- Middle piece of a solenoid's pressure tube. It joins a steel pole piece to a steel guide tube, and must keep the flux from running past the working gap.
- Datum: the pole's shoulder. The guide tube's shoulder is 13 mm away.
- From each shoulder a lap of 20.44 mm diameter reaches 4 mm into this piece. Its last 2 mm taper to 19.44 mm.
- An armature of 17.9 mm diameter slides through it.
- A coil with a 23.2 mm bore slides over it.
- Hydraulic oil at 160 bar inside, at up to 60 °C; the joints must hold pressure for good. A coil nut adds 1 kN of pull along the tube.
- 20,000 a year.

The flux decides the material: it must be non-magnetic, yet strong and fit for brazing. Stainless 304 is all of these, and tube wastes less of it than bar.

Each end has a socket of 20.5 mm that follows the lap and its cone with 0.03 mm all round, which draws the braze in. Between the two tips 5 mm of plain stainless remains as the magnetic break.

The bore is 18 mm, honed together with the guide tube after brazing, so the armature meets no step. The outside is 23 mm, which leaves the coil 0.1 mm all round.

At 160 bar the hoop stress is about 67 MPa at the bore. The end load, 4.1 kN of pressure and 1 kN from the nut, hangs on about 250 mm² of braze in each lap, or 20 MPa. Both ends are alike, so it cannot go in the wrong way round.

The model, in FreeCAD:

```python
"""Sleeve. Non-magnetic, so that the flux crosses the working gap."""

import FreeCAD as App
import Part
from FreeCAD import Vector

TUBE_D = 23
TUBE_BORE = 18
LAP_D = 20.5
LAP_L = 4
LAP_TIP_D, LAP_TIP_L = 19.5, 2  # the laps end in cones; the pole's evens out the pull
SLEEVE_L = 13


def section(*points):
    """Half section of a round piece about z, from (diameter, z) corners."""
    corners = [Vector(d / 2, 0, z) for d, z in points]
    return Part.Face(Part.makePolygon(corners + corners[:1]))


lower = [(TUBE_BORE, LAP_L), (LAP_TIP_D, LAP_L), (LAP_D, LAP_L - LAP_TIP_L), (LAP_D, 0),
         (TUBE_D, 0)]
upper = [(d, SLEEVE_L - z) for d, z in reversed(lower)]
sleeve = section(*lower, *upper).revolve(Vector(0, 0, 0), Vector(0, 0, 1), 360)

result = sleeve
Part.show(result)
```
